Sixty moving platforms a year are needed for a track that carries a 500 kg spraying robot. From the middle of the front edge, six guide blocks lie under it at x ±364, y 140, 735 and 955, each with four M8 threads at ±20 by ±30, 10 mm deep. The robot's base plate, 660 x 340 mm, is centred on y 865, with M12 screws at (±306, ±50), (±306, ±150) and (±185, ±150) and 10 mm dowels at (±306, 0); it stiffens the platform between the blocks. A drive with a boss 116 mm square drops through at (254, 480), slides 3 mm either way in x, and takes M10 screws at ±35 by ±78. Fixed posts stand at x ±399. Brackets, hoses and cables need holes at their own places, and nothing may stand proud over the blocks.

The base plate carries the robot's moment to within 38 mm of the blocks' screws, so this piece has little bending to take; it joins the blocks and holds the rest. I take one S235 plate, 790 x 1,050 x 18 mm, which passes the posts with 4 mm to spare. It is laser cut, then faced half by half while screwed down through the other half.

The 18 mm comes from the screws. Over each block the M8 heads sink 10.5 mm, 2.5 mm below the surface, and 7.5 mm stays under them. An M8 x 16 then reaches 8.5 mm into the block. The M12 threads get one and a half diameters.

Under the base plate a window of 560 x 260 mm takes out 20 kg where the plate does no work. The drive's opening is 126 mm square: in x, the boss, its slide and 2 mm beyond on either side. The dowel holes are reamed together with the base plate, and the two stay a pair.

The part in CadQuery (millimetres):

```python
"""Table."""

import math
import cadquery as cq

RAIL_X = 364
CLEAR = {4: 4.5, 5: 5.5, 6: 6.6, 8: 9, 10: 11, 12: 14, 16: 17.5}  # clearance holes
PITCH = {4: 0.7, 5: 0.8, 6: 1, 8: 1.25, 10: 1.5, 12: 1.75, 16: 2, 20: 2.5}  # ISO 261 coarse
CORE = {4: 3.3, 5: 4.2, 6: 5, 8: 6.8, 10: 8.5, 12: 10.2, 16: 14, 20: 17.5}  # tap drills
GRIP = 0.02
BLOCK_HOLES = [(x, y) for x in (-20, 20) for y in (-30, 30)]
MODULE = 2
HELIX = 19.528
TOOTH_PITCH = math.pi * MODULE / math.cos(math.radians(HELIX))
RACK_W = 24
RACK_BACK = 308
PITCH_X = RACK_BACK - RACK_W + MODULE
PINION_TEETH = 30
FELT_TEETH = 18
FELT_Y = 120
PINION_R, FELT_R = (teeth * TOOTH_PITCH / math.tau for teeth in (PINION_TEETH, FELT_TEETH))
DRIVE_X, FELT_X = PITCH_X - PINION_R, PITCH_X - FELT_R
CHAIN_X = 67
HOSES = ("paint", "solvent", "spray air", "pilot air")
TABLE_W = 790
TABLE_L = 1050
TABLE_T = 18
TABLE_R = 5
BLOCK_Y, DRIVE_Y = (140, 735, 955), 480  # four of the six blocks lie round the robot
TABLE_SLOT_AT, TABLE_SLOT = (-117, 205), (66, 20)
TABLE_SINK_D, TABLE_SINK = 14, 10.5
STRIKER_HOLES = (15, 40)
STOP_Z = -11
STOP_HOLES = (-6.5, 6.5)
STOP_TAP = 9
ROBOT_Y = 865
ROBOT_PAD_HOLES = [(i * x, j * y) for i in (-1, 1) for j in (-1, 1) for x, y in ((306, 50), (306, 150), (185, 150))]  # M12
TABLE_WINDOW = (560, 260)
TABLE_WINDOW_R = 25
PAD_DOWELS = [(-306, 0), (306, 0)]
ROBOT_DOWEL_D = 10
ZERO_AT = (-302, 560)
ZERO_D = 10
MOUNT_W = 116
MOUNT_BOSS_L = 116
MOUNT_SLOTS, MOUNT_SLIDE = [(x, y) for x in (-35, 35) for y in (-78, 78)], 3
ADJUSTERS = [(175, DRIVE_Y + y) for y in (-80, 80)]  # one on each side of the motor, open to a spanner from above
ADJUSTER_HOLES = [(0, -14), (0, 14)]
GUARD_X = 242
GUARD_HOLES = [(x, y) for x in (-20, 20) for y in (-102, 102)]
SHIELD_IN = 238
SHIELD_HOLES = [(-16, -15), (-16, 15)]
SWITCH_Y = (40, 625)
SWITCH_X = 272
HANGER_HOLES = [(-27, -11), (-27, 11)]
CABLE_HOLE_AT, OIL_HOLE_AT, PUMP_HOLE_AT, WAY_D = (-110, 375), (-212, 170), (-252, 375), 24
MANIFOLD_AT, MANIFOLD_HOLES = (-180, 260), [(-62, 0), (62, 0)]
CLIPS = {"felt": (100, 168, 90), "right front": (100, 200, 90), "near switch": (100, 328, 90), "far switch": (100, 408, 90),
         "right middle": (100, 508, 90), "right rear": (100, 562, 270), "left middle": (-234, 560, 0), "left rear": (-182, 560, 180)}
CLIP_AT = [clip[:2] for clip in CLIPS.values()]
BOX_AT = (-20, 375)
BOX_HOLES = [(-25, 0), (25, 0)]
EARTH_AT, EARTH_SPOT_D, EARTH_SPOT = [(80, 345), (-130, 470)], 40, 0.3  # spot faces, masked and left bare under the lugs
ARM_Y = 218
ARM_HOLES = [(x, 30) for x in (-72, -52, 52, 72)]
HOSE_WAY_AT = (CHAIN_X, 256)
HOSE_WAY_L = 62
HOSE_STAND_Y = 638
HOSE_STAND_HOLES = [(x, y) for x in (-200, 200) for y in (-10, 10)]
UNION_X = dict(zip(HOSES, (-150, -30, 100, 136)))
CLAMP_Y, CLAMPS = 462, dict(zip(HOSES, ((-46, 225), (20, 205), (76, 355), (124, 165))))
HOOD_FRONT = 300
HOOD_BACK = 590
HOOD_HOLES = [(x, y) for x in (-165, 175) for y in (HOOD_FRONT - 16, HOOD_BACK + 16)]
WINDOW_PLATE_HOLES = [(CHAIN_X + x, HOOD_FRONT - 16) for x in (-52, 52)]
SHELF_WALL = 541
SHELF_HOLES = [(x, SHELF_WALL + 27) for x in (-140, -35, 70)]
CAP_HALF = 101
CAP_HOLES = [(x, DRIVE_Y + y) for x in (208, 292) for y in (-CAP_HALF - 16, CAP_HALF + 16)]
PUMP_Y = 197
PUMP_W = 100
STAND_HOLES = [(-314, 36), (-271, 36)]


def about(centres, holes):
    """A hole pattern repeated about each centre."""
    return [(cx + x, cy + y) for cx, cy in centres for x, y in holes]


BLOCKS = [(x, y) for x in (-RAIL_X, RAIL_X) for y in BLOCK_Y]
TABLE_SUNK = about(BLOCKS, BLOCK_HOLES) + [(x, y) for x in (-RAIL_X, RAIL_X) for y in STRIKER_HOLES]
STAND_Y = PUMP_Y + PUMP_W / 2
TABLE_TAPS = {
    5: HOOD_HOLES + CAP_HOLES + WINDOW_PLATE_HOLES + SHELF_HOLES + CLIP_AT + about([MANIFOLD_AT], MANIFOLD_HOLES) + about([BOX_AT], BOX_HOLES)
    + about([(GUARD_X, DRIVE_Y)], GUARD_HOLES) + about([(SHIELD_IN, FELT_Y)], SHIELD_HOLES) + about([(0, HOSE_STAND_Y)], HOSE_STAND_HOLES),
    6: about([(SWITCH_X, y) for y in SWITCH_Y], HANGER_HOLES) + about(ADJUSTERS, ADJUSTER_HOLES) + [(x, CLAMP_Y) for x, _ in CLAMPS.values()],
    8: about([(CHAIN_X, ARM_Y)], ARM_HOLES) + about([(0, STAND_Y)], STAND_HOLES) + EARTH_AT,
    10: about([(DRIVE_X, DRIVE_Y)], MOUNT_SLOTS),
    12: about([(0, ROBOT_Y)], ROBOT_PAD_HOLES)}
TABLE_WAYS = [CABLE_HOLE_AT, OIL_HOLE_AT, PUMP_HOLE_AT, *[(x, HOSE_STAND_Y) for x in UNION_X.values()]]
EDGE_TAPS = [(STOP_Z, side * RAIL_X + x) for side in (-1, 1) for x in STOP_HOLES]  # (z, x) on the rear edge
TABLE_DOWELS = about([(0, ROBOT_Y)], PAD_DOWELS)


def rounded_plate(at, width, length, radius):
    """A plate as thick as the table, its top at z = 0, with rounded corners."""
    return cq.Workplane("XY").pushPoints([at]).rect(width, length).extrude(-TABLE_T).edges("|Z").fillet(radius)


table = (
    rounded_plate((0, TABLE_L / 2), TABLE_W, TABLE_L, TABLE_R)
    .cut(rounded_plate((DRIVE_X, DRIVE_Y), MOUNT_W + 2 * MOUNT_SLIDE + 4, MOUNT_BOSS_L + 2 * TABLE_R, TABLE_R))
    .cut(rounded_plate((0, ROBOT_Y), *TABLE_WINDOW, TABLE_WINDOW_R))
    .pushPoints(TABLE_WAYS).hole(WAY_D)
    .pushPoints([HOSE_WAY_AT]).slot2D(HOSE_WAY_L, WAY_D).cutThruAll()
    .pushPoints([TABLE_SLOT_AT]).slot2D(*TABLE_SLOT).cutThruAll()
    .pushPoints(TABLE_SUNK).cboreHole(CLEAR[8], TABLE_SINK_D, TABLE_SINK)
)
for d, holes in TABLE_TAPS.items():
    table = table.pushPoints(holes).hole(d)
table = (
    table
    .pushPoints(TABLE_DOWELS).hole(ROBOT_DOWEL_D - GRIP)
    .pushPoints([ZERO_AT]).hole(ZERO_D)  # H7
    .pushPoints(EARTH_AT).hole(EARTH_SPOT_D, EARTH_SPOT)
    .pushPoints([(FELT_X, FELT_Y)]).hole(CLEAR[12])  # its play sets the felt against the rack
)

# blind tapped holes; the core hole goes two pitches deeper
table = (
    table.copyWorkplane(cq.Workplane("ZX", origin=(0, TABLE_L, 0)))
    .pushPoints(EDGE_TAPS).hole(5, STOP_TAP)
    .pushPoints(EDGE_TAPS).hole(CORE[5], STOP_TAP + 2 * PITCH[5])
)

result = table
```
